The satellite antenna of a drone stands on a 12 mm mast just behind the canopy, and something has to hold that mast to the frame's 3 mm lower plate. Measured forward from the mast's axis, the plate's edge is at 13 mm and two M3 threads in its flat underside are at 19 and 45 mm. The mast's foot ends level with that underside; below it a key 2.5 mm long, 8 mm across two flats parallel to the row of threads, has an M4 thread in its end. The flats must fix the compass heading. To let the canopy off, the mast has to slide 26 mm backwards with both screws only slackened. Mast and antenna weigh about 80 g and stand 103 mm tall, outdoors and in rotor vibration. We build 60 a year.

Everything here lies in one plane, so a flat plate does it: 3 mm 6061, laser-cut, tumbled and anodised, with no bend.

The mast's hole copies the key with 0.2 mm of play, 12.2 mm round and 8.2 mm across the flats, so the mast can't turn. At 3 mm the plate is 0.5 mm thicker than the key is long. A 12 mm washer under the M4 screw therefore clamps the plate against the mast's shoulder and doesn't bottom on the key. An ordinary 9 mm washer won't do, as it would overlap the plate by only 0.4 mm beside each flat.

One slot, 3.4 mm wide, serves both screws. Its end centres lie 19 and 71 mm ahead of the mast: the second screw's 45 mm plus 26 mm of slide. Both screws stay in the slot over the whole travel, and two screws in one slot also keep the bracket straight. The plate is 22 mm wide, which leaves 6.9 mm beside the flats, and its corners have a 6 mm radius.

CAD program (build123d, mm):

```python
"""Mast bracket. Origin on the mast's axis, x pointing aft; MAST_X and BRACKET_SCREWS are measured aft from the drone's centre."""

from build123d import *

PLATE_T = 3
SLIP = 0.1  # play of a pin or pilot in its hole
CLEAR = {3: 3.4, 4: 4.5, 5: 5.5, 6: 6.6}
MAST_X = 157
MAST_D = 12
MAST_FLATS = 8
BRACKET_SCREWS, BRACKET_W, BRACKET_SLIDE = (112, 138), 22, 26  # slackened, they let the mast slide back from over the canopy


def outline(*corners):
    """A face through corners (x, y); (x, y, r) rounds that one."""
    with BuildSketch(mode=Mode.PRIVATE) as face:
        Polygon(*[c[:2] for c in corners], align=None)
        for c in corners:
            if len(c) > 2:
                fillet(face.vertices().sort_by_distance((c[0], c[1], 0))[0], c[2])
    return face.sketch


def mast_key(play=0):
    with BuildSketch(mode=Mode.PRIVATE) as key:
        Circle((MAST_D + play) / 2)
        Rectangle(2 * MAST_D, MAST_FLATS + play, mode=Mode.INTERSECT)
    return key.sketch


front, rear, half = BRACKET_SCREWS[0] - BRACKET_SLIDE - MAST_X, BRACKET_SCREWS[1] - MAST_X, BRACKET_W / 2
with BuildPart() as bracket:
    with BuildSketch():
        add(outline(*[(x, y, 6) for x, y in ((front - 7, -half), (half, -half), (half, half), (front - 7, half))]))
        add(mast_key(2 * SLIP), mode=Mode.SUBTRACT)
        with Locations(((front + rear) / 2, 0)):
            SlotCenterToCenter(rear - front, CLEAR[3], mode=Mode.SUBTRACT)
    extrude(amount=PLATE_T)

result = bracket.part
```
